- What it does: fills an airless rover tyre, so that the thin rubber keeps its shape and cushions rocks.
- Yearly need: four.
- Datum: wheel axis and mid-plane.
- Inside: a rim seat of 164 mm diameter between flanges at ±48 mm. The lower flange is 168 mm across, and the insert has to pass over it.
- The tyre's two beads lie on the seat, 2.5 mm thick, from 38 to 48 mm each side of the mid-plane.
- Outside: liquid urethane rubber is cast directly round the insert. Between its ribs the finished tyre is 221 mm across and 98 mm wide, and its radius falls 9 mm toward the edges. The rubber must be at least 1.5 mm thick.
- Load: 250 N standing, 740 N in jolts. Wet ground, mud.

Because the rubber is cast round it, this piece is also the core that sets the tyre's wall. It must be soft, hold its size and not soak up liquid rubber or water. Closed-cell urethane foam does all three. It is mixed from two parts and rises in a shut mould, which gives it a skin and a repeatable shape.

I keep the outside about 1.7 mm inside the finished tyre: 217.6 mm across the crown and 94.6 mm wide, with the same 9 mm fall to the edges. The corners have a 4 mm radius, so the rubber flows round them.

The bore is 164 mm, to sit on the rim without a gap. The foam gives by the 2 mm needed to pass the lower flange. At both edges the bore steps out to 169 mm from 38 mm outward, which leaves the beads their 2.5 mm.

The model, in build123d:

```python
"""Tyre insert. Closed-cell foam that fills the carcass."""

from build123d import *

CENTRE = [(0, 0)]
WHEEL_R = 115
TYRE_W = 100
RIM_R = 82
RIB_H = 4.5
CROWN = 9
CARCASS = 1.7
BEAD_W = 10
BEAD_T = 2.5
BEAD_Z = TYRE_W / 2 - 2
DOWN = (Align.CENTER, Align.CENTER, Align.MAX)


def top(z):
    """A face that looks up."""
    return Plane.XY.offset(z)


def drilled(face, spots, diameter, depth):
    with Locations(face), Locations(*spots):
        Cylinder(diameter / 2, depth, align=DOWN, mode=Mode.SUBTRACT)


def tyre_section(crest, half, foot, corner):
    with BuildSketch(Plane.XZ) as section:
        with BuildLine():
            ThreePointArc((crest - CROWN, -half), (crest, 0), (crest - CROWN, half))
            Polyline((crest - CROWN, half), (foot, half - 1), (foot, 1 - half), (crest - CROWN, -half))
        make_face()
        fillet(section.vertices().group_by(Axis.X)[1], corner)
    return section.sketch


with BuildPart() as insert:
    revolve(tyre_section(WHEEL_R - RIB_H - CARCASS, TYRE_W / 2 - 1 - CARCASS, RIM_R, 4), Axis.Z)
    for way in (1, -1):  # room for the tyre's beads
        drilled(top(way * (BEAD_Z - BEAD_W / 2) + BEAD_W / 2), CENTRE, 2 * (RIM_R + BEAD_T), BEAD_W)

result = insert.part
```
